One shaft carries a servo motor's rotor and is also its output. Stations are in mm from the output shoulder, rearward positive.

- Customer's hub: 32 k6, from -60 to 0, key 10 x 8 x 45, M12 centre thread.
- Lip seal on 40, from 2 to 9.
- Front bearing 40 x 23, from 15 to 38.
- Rotor core: bore 50, from 66 to 330, on a key 8 x 5 x 261. An end plate 8 thick at the bore lies at each end, and behind the rear one a picked shim (3 nominal) and a circlip.
- Brake hub: bore 35, from 382 to 414, key 10 x 8 x 25, circlip.
- Rear bearing 30 x 16, from 436, circlip.
- Encoder: 1:3 taper, 9 at its large end, M4 screw, shaft end at 457.
- Loads: 187 N m peak; 3,000 N radial at -30; brake 70 N m.
- 3,000 rpm; 3,000 a year.

The worst section is the inner end of the output keyway, at -8.5 mm, reckoned as a plain 27 mm bar. There 3,000 N x 21.5 mm gives 33 MPa in bending and 187 N m gives 48 MPa in shear, 90 MPa combined before notch effects. Plain C45 covers that and can be hardened locally under the seal lip, so no alloy steel is needed.

The part is turned from bar. A 58 mm collar, 5 mm wide, is the largest diameter, and the core is pressed against it from the rear. Behind it the steps fall from 50 to 44, 35 and 30 mm, so core, brake hub and bearing each pass the seats behind their own. The front bearing comes from the other end against a shoulder at 38 mm.

Bearing seats, core seat, brake seat and output end are ground, with reliefs 2.5 mm wide and 0.3 mm deep for the wheel. The core's keyway is only 3 mm deep. Centres at both ends carry the shaft through turning and grinding.

The part in OpenSCAD (millimetres):

```openscad
// Shaft. z = 0 is the shoulder in the plane of the flange face.

$fn = 96;
eps = 0.01;

K6 = 0.01;
LEAD = 0.5;  // lead-in chamfer
PITCH = [[4, 0.7], [12, 1.75]];
TAP_DRILL = [[4, 3.3], [12, 10.2]];
DRILL_POINT = 140;
FRONT_BEARING = [40, 90, 23];  // 6308
FRONT_FLOOR_X = 11.5;
SHIM_T = 0.5;
WAVE_H = 3;
FRONT_BEARING_X = FRONT_FLOOR_X + SHIM_T + WAVE_H;
STACK_X = 66;
STACK_L = 264;
STACK_END_X = STACK_X + STACK_L;
PLATE_HUB = 8;
CORE_KEY_W = 8;
CORE_KEY_DEPTH = 3;
CORE_KEY_L = STACK_L - 3;
CORE_SHIM = [50.1, 61.8, 3];  // DIN 988, picked from 0.2 to 5.8 to fill the room between the rear end plate and the circlip
OUTPUT_D = 32;
OUTPUT_L = 60;
OUTPUT_M = 12;
OUTPUT_THREAD = 28;
KEY_W = 10;  // DIN 6885 A
KEY_H = 8;
KEY_DEPTH = 5;
OUTPUT_KEY_L = 45;
OUTPUT_KEY_X = -31;
BRAKE_KEY_L = 25;
CORE_SEAT_D = 50;
COLLAR_D = 58;
COLLAR_W = 5;
NECK_D = 44;
COLLAR_X = STACK_X - PLATE_HUB;
CORE_CLIP_X = STACK_END_X + PLATE_HUB + CORE_SHIM[2];
CORE_SEAT_END_X = CORE_CLIP_X + 10;
BRAKE_SEAT_D = 35;
SHAFT_END_X = 457;
RELIEF_W = 2.5;  // grinding reliefs
RELIEF_DEPTH = 0.3;
CENTRE_D = 10;  // the 60 degree centre at the rear
// DIN 471: groove, its width
CIRCLIP_GROOVE = [[30, 28.6], [35, 33], [50, 47]];
CIRCLIP_W = [[30, 1.6], [35, 1.6], [50, 2.15]];
// the encoder's 1:3 taper
TAPER_D = 9;
TAPER_L = 9;
TAPER_SLOPE = 1 / 3;
TAPER_M = 4;
TAPER_THREAD = 20;
BRAKE_HUB_X = 382;
BRAKE_HUB_L = 32;
REAR_BEARING = [30, 62, 16];  // 6206
REAR_BEARING_X = 436;

function point_length(d) = d / 2 / tan(DRILL_POINT / 2);

function drill_depth(m, thread) = thread + 2 * lookup(m, PITCH);

module ring(bore, outside, z0, z1) {
    rotate_extrude()
        translate([bore / 2, z0])
            square([(outside - bore) / 2, z1 - z0]);
}

// A drilled hole from z = 0 down.
module blind_hole(d, depth) {
    rotate_extrude()
        polygon([[0, eps], [d / 2, eps], [d / 2, -depth], [0, -depth - point_length(d)]]);
}

// A blind tapped hole from z = 0 down.
module tapped_hole(m, thread) {
    blind_hole(lookup(m, TAP_DRILL), drill_depth(m, thread));
    translate([0, 0, -thread])
        cylinder(d = m, h = thread + eps);
}

// A conical mouth from z = 0 down, r1 at the bottom and r2 at the face.
module countersink(r1, r2, depth) {
    rotate_extrude()
        polygon([[0, -depth], [r1, -depth], [r2, 0], [r2, eps], [0, eps]]);
}

// A round-ended keyway along z, centred on station at, from y = floor_y up.
module keyway(floor_y, at, length, width) {
    translate([0, floor_y, at])
        rotate([-90, 0, 0])
            linear_extrude(KEY_H)
                hull()
                    for (side = [-1, 1])
                        translate([0, side * (length - width) / 2])
                            circle(d = width);
}

// Diameter, first and last station of each step, from the drive end.
SHOULDER_X = FRONT_BEARING_X + FRONT_BEARING[2];
SHAFT_STEPS = [
    [OUTPUT_D + K6, -OUTPUT_L, 0],
    [FRONT_BEARING[0] + K6, 0, SHOULDER_X],
    [CORE_SEAT_D, SHOULDER_X, COLLAR_X - COLLAR_W],
    [COLLAR_D, COLLAR_X - COLLAR_W, COLLAR_X],
    [CORE_SEAT_D, COLLAR_X, CORE_SEAT_END_X],
    [NECK_D, CORE_SEAT_END_X, BRAKE_HUB_X],
    [BRAKE_SEAT_D, BRAKE_HUB_X, REAR_BEARING_X],
    [REAR_BEARING[0] + K6, REAR_BEARING_X, SHAFT_END_X]
];

SHAFT_RELIEFS = [
    [OUTPUT_D, -RELIEF_W],
    [FRONT_BEARING[0], SHOULDER_X - RELIEF_W],
    [CORE_SEAT_D, COLLAR_X],
    [BRAKE_SEAT_D, BRAKE_HUB_X],
    [REAR_BEARING[0], REAR_BEARING_X]
];
SHAFT_CLIPS = [
    [CORE_SEAT_D, CORE_CLIP_X],
    [BRAKE_SEAT_D, BRAKE_HUB_X + BRAKE_HUB_L],
    [REAR_BEARING[0], REAR_BEARING_X + REAR_BEARING[2]]
];
BRAKE_KEY_X = BRAKE_HUB_X + BRAKE_HUB_L / 2;
KEYWAYS = [
    [OUTPUT_D, OUTPUT_KEY_X, OUTPUT_KEY_L],
    [BRAKE_SEAT_D, BRAKE_KEY_X, BRAKE_KEY_L]
];
CORE_KEYWAY = [STACK_X - CORE_KEY_W / 2, STACK_X + CORE_KEY_L + 1 + CORE_KEY_W / 2];  // its round ends leave the key 1 of end play
TAPER_END_D = TAPER_D - TAPER_L * TAPER_SLOPE;

// [radius, station] of one step, with a lead-in on the side away from the collar.
function step_outline(d, start, end) =
    let (
        r = d / 2,
        long_lead = start == 0 || end == CORE_SEAT_END_X,
        along = long_lead ? 3 : LEAD,
        down = long_lead ? 1 : LEAD
    )
    concat(
        start < COLLAR_X ? [[r - down, start], [r, start + along]] : [[r, start]],
        end >= COLLAR_X ? [[r, end - along], [r - down, end]] : [[r, end]]
    );

// [radius, station] from the drive end to the rear.
SHAFT_OUTLINE = [for (s = SHAFT_STEPS) each step_outline(s[0], s[1], s[2])];

difference() {
    rotate_extrude()
        polygon(concat([[0, -OUTPUT_L]], SHAFT_OUTLINE, [[0, SHAFT_END_X]]));

    for (relief = SHAFT_RELIEFS)
        ring(relief[0] - 2 * RELIEF_DEPTH, relief[0] + 1, relief[1], relief[1] + RELIEF_W);

    for (clip = SHAFT_CLIPS)
        ring(lookup(clip[0], CIRCLIP_GROOVE), clip[0] + 1, clip[1], clip[1] + lookup(clip[0], CIRCLIP_W));

    for (key = KEYWAYS)
        keyway(key[0] / 2 - KEY_DEPTH, key[1], key[2], KEY_W);
    keyway(CORE_SEAT_D / 2 - CORE_KEY_DEPTH, (CORE_KEYWAY[0] + CORE_KEYWAY[1]) / 2,
           CORE_KEYWAY[1] - CORE_KEYWAY[0], CORE_KEY_W);

    translate([0, 0, -OUTPUT_L])
        mirror([0, 0, 1]) {
            tapped_hole(OUTPUT_M, OUTPUT_THREAD);
            countersink(OUTPUT_M / 2 - 1, OUTPUT_M / 2 + 1, 2 / tan(30));
        }

    translate([0, 0, SHAFT_END_X]) {
        tapped_hole(TAPER_M, TAPER_THREAD);
        countersink(TAPER_END_D / 2, TAPER_D / 2, TAPER_L);
        countersink(CENTRE_D / 2 - 2, CENTRE_D / 2, 2 / tan(30));
    }
}
```
